Houses two worm drives that swing a polar rover's legs; 20 a year, −40 °C.

Datum: leg axis = z, y down, x along the worms.

- Worm wheels: 33 across, on the axis at z = 66 and 88.
- Worms: 14 across, at y = 21 under each wheel. Bearings 17 × 6 from x = −19 and x = 15; each worm is wound in from +x. Tooth load and thrust 350 N.
- Shaft bearing 16 × 5 from z = 52, fitted from outside.
- Sensor bracket on that back face: 2.2 mm tapping screws at x = ±12.5.
- Bearing housing closes the front at z = 99, centred on the axis: M3 at (±17, −17), (±17, 34).
- Motor plate at x = 21, which also holds in the worm bearings at x = 15: M3 at y = 13 and 29, z = 77.
- Frame at y = 38: M3 at x = ±15.5, z = 57 and 85. Torque to the frame up to 10.4 N m.

Worm and wheel mesh well only if their 21 mm centres hold, so both worms and the shaft bearing sit in one piece, and the front housing is centred on it. I print it in ABS and bore the bearing seats afterwards.

Each worm's bore is stepped. The outer half is 17.02, so the far bearing passes freely. The inner half is 16.95 and grips it against a 2 mm end wall. A thrust of 350 N shears that wall at 350 / (π × 17 × 2) = 3.3 MPa.

The wheels turn in a 35 mm room with 2.4 walls. A trough 30 deep leaves 2 mm under the worms. The top is rounded to save plastic, except for lugs at the front screws. Part of a ring, 2 high, on the front face centres the bearing housing.

M3 threads are heat-set inserts. Of the frame's four, the two on the lifted side take about 10.4 N m / 31 mm / 2 = 168 N each. The underside is hollowed between those feet. The motor plate's two inserts hold both worms when they thrust outward: 2 × 350 N / 2 = 350 N each, which shears the ABS round an insert, 4 across and 5 long, at 350 / (π × 4 × 5) = 5.6 MPa.

CAD program (CadQuery, mm):

```python
"""Gearbox case."""

import cadquery as cq

B606 = (6, 17, 6, 8.2)
B688 = (8, 16, 5, 10.6)
PRESS = 0.05  # off a bored seat in a print; each ring so pressed also lies between two shoulders
SLIP = 0.02  # added to a bore that a bearing slides into
INSERT = (4, 5)
INSERT_HOLE = 7  # depth
SMALL_PILOT = 1.8  # for 2.2 tapping screws
LEAD_IN = 0.4
MODULE = 1
TEETH = 30
WORM_D = 12
CENTRES = (MODULE * TEETH + WORM_D) / 2
FRONT_MESH_Z = 88
REAR_MESH_Z = 66
WORM_BEARINGS_X = (-19, 15)
CASE_HALF = 21
CASE_FOOT = 38
CASE_Z = (52, 99)
CASE_ROOM_D = 35
CASE_WALL = 2.4
CASE_R = 3
CASE_LUG = 9  # length of the corners that take the bearing housing's upper screws
TROUGH = (28, 30)  # width, and depth below the axis
BACK_BOSS = (7, 13)  # height, and the bore of the bearing's shoulder
CASE_SCREWS = ((-17, -17), (17, -17), (-17, 34), (17, 34))
FOOT_SCREWS = ((-15.5, 57), (15.5, 57), (-15.5, 85), (15.5, 85))
FOOT_HOLE = 6.5
PLATE_Z = (FRONT_MESH_Z + REAR_MESH_Z) / 2
PLATE_SCREWS = ((0, -8), (0, 8))
SPIGOT_H = 2
ANGLE_SCREWS = ((-12.5, 0), (12.5, 0))


def case_outline():
    """Hollowed between the feet."""
    hollow = (
        cq.Sketch()
        .push([(0, TROUGH[1] + CASE_WALL + CASE_FOOT / 2)])
        .rect(2 * FOOT_SCREWS[1][0] - 10, CASE_FOOT)
        .reset()
        .vertices()
        .fillet(CASE_R)
        .reset()
    )
    return (
        cq.Sketch()
        .push([(0, (CASE_FOOT - CASE_HALF) / 2)])
        .rect(2 * CASE_HALF, CASE_FOOT + CASE_HALF)
        .reset()
        .vertices()
        .fillet(CASE_R)
        .reset()
        .face(hollow, mode="s")
    )


def spigot(play):
    """Two thirds of a ring over the worm wheels that locates the bearing housing on the case."""
    r, z = CASE_ROOM_D / 2, CASE_Z[1]
    ring = (
        cq.Workplane("XZ")
        .polyline([(r - play, z), (r + 1.8 + play, z), (r + 1.4 + play, z + SPIGOT_H + play), (r - play, z + SPIGOT_H + play)])
        .close()
        .revolve(360, (0, 0), (0, 1))
    )
    gap = cq.Workplane("XY", origin=(0, 9 + play, z)).box(CASE_FOOT, CASE_FOOT, 3 * SPIGOT_H, centered=(True, False, True))
    return ring.cut(gap)


(back, top), outline, lip, barrel = CASE_Z, case_outline(), spigot(0), CASE_ROOM_D / 2 + CASE_WALL

# the upper half is round up to the lugs
rounding = (
    cq.Workplane("XZ")
    .polyline([(barrel, back), (barrel + CASE_LUG, back), (barrel + CASE_LUG, top - CASE_LUG), (barrel, top - 2 * CASE_LUG)])
    .close()
    .revolve(180, (0, 0), (0, -1))
)
floor = cq.Workplane("XY", origin=(0, 0, back + CASE_WALL))
room = floor.circle(CASE_ROOM_D / 2).extrude(top)
trough = (
    cq.Workplane("XY", origin=(0, 0, back + CASE_WALL))
    .center(0, TROUGH[1] / 2)
    .rect(*TROUGH)
    .extrude(top)
    .edges("|Z")
    .fillet(2)
)
boss = cq.Workplane("XY", origin=(0, 0, back)).circle(B688[1] / 2 + CASE_WALL).extrude(BACK_BOSS[0])
rib = cq.Workplane("XY", origin=(0, 0, back)).rect(CASE_ROOM_D + 1, 6).extrude(BACK_BOSS[0])

case = (
    cq.Workplane("XY", origin=(0, 0, back))
    .placeSketch(outline)
    .extrude(top - back)
    .cut(rounding)
    .cut(room.union(trough))
    .union(lip)
    .union(boss.union(rib))
)

behind = cq.Workplane(cq.Plane(origin=(0, 0, back), xDir=(1, 0, 0), normal=(0, 0, -1)))
case = (
    case.copyWorkplane(behind)
    .pushPoints([(0, 0)])
    .hole(BACK_BOSS[1], BACK_BOSS[0])
    .pushPoints([(0, 0)])
    .hole(B688[1] - PRESS, B688[2])
    .pushPoints(ANGLE_SCREWS)
    .hole(SMALL_PILOT, BACK_BOSS[0])
    .cut(cq.Solid.makeCone(B688[1] / 2 + LEAD_IN, B688[1] / 2, LEAD_IN, cq.Vector(0, 0, back), cq.Vector(0, 0, 1)))
)

side = cq.Workplane("YZ", origin=(CASE_HALF, 0, 0))
worms = [(CENTRES, z) for z in (FRONT_MESH_Z, REAR_MESH_Z)]
case = (
    case.copyWorkplane(side)
    .pushPoints(worms)
    .hole(B606[1] + SLIP, CASE_HALF)  # the far bearing passes here, and the worm is wound in with the near one on it
    .pushPoints(worms)
    .hole(B606[1] - PRESS, CASE_HALF - WORM_BEARINGS_X[0])
    .pushPoints(worms)
    .hole(10, 2 * CASE_HALF)
    .pushPoints([(CENTRES + y, PLATE_Z) for _, y in PLATE_SCREWS])
    .hole(INSERT[0], INSERT_HOLE + 0.5)
)
for y, z in worms:
    case = case.cut(
        cq.Solid.makeCone(B606[1] / 2 + LEAD_IN, B606[1] / 2, LEAD_IN, cq.Vector(CASE_HALF, y, z), cq.Vector(-1, 0, 0))
    )

case = (
    case.copyWorkplane(cq.Workplane("XY", origin=(0, 0, top)))
    .pushPoints(CASE_SCREWS)
    .hole(INSERT[0], INSERT_HOLE + 0.5)
    .copyWorkplane(cq.Workplane("ZX", origin=(0, CASE_FOOT, 0)))
    .pushPoints([(z, x) for x, z in FOOT_SCREWS])
    .hole(INSERT[0], FOOT_HOLE)
)

result = case
```
